- Purpose: hold one of four posts under a fixed ring that carries a shop mannequin.
- Datum: the machine's vertical axis for radius, the floor for height.
- Outer neighbour: a level steel cross tube, 25 square. Its inner face is at radius 350, from 840 to 865 high.
- Upper neighbour: a 25 mm square steel post, which stands at radius 290 to 315 with its foot at height 865.
- Load: 200 N down through the post, if one post takes the whole mannequin.
- A moving tube passes underneath, up to height 815.
- Indoors, painted surroundings; eight a year.

A short cantilever is enough: the post's middle is 350 − 302.5 = 47.5 mm from the cross tube. With all 200 N on one post, the moment is 9.5 N m.

The part is mild steel tube, 25 square with a 1.2 mm wall, sawn square to 60 mm. Its stress is 9,500 / 818 mm³ = 12 MPa, so a thicker wall would only add weight. The section is as high as the cross tube and as wide as the post, so both welds run along matching edges, and the underside stays 25 mm above the moving tube.

The inner end finishes flush with the post and stays open. It needs no vent hole, only deburring.

The model, in CadQuery:

```python
"""Ring stub. It lies along X, the machine's radius, about its own middle, which sits at radius 320 and height 852.5."""

import cadquery as cq

TUBE, TUBE_R = 25, 2.5
CAGE_WALL = 1.2
HALF = TUBE / 2
STAND_R = 362.5
RING_D = 630
RING_R = RING_D / 2 - HALF

length = STAND_R - RING_R
inside = TUBE - 2 * CAGE_WALL

bore = cq.Workplane("XY").box(length, inside, inside).edges("|X").fillet(TUBE_R - CAGE_WALL)
tube = cq.Workplane("XY").box(length, TUBE, TUBE).edges("|X").fillet(TUBE_R).cut(bore)

result = tube
```
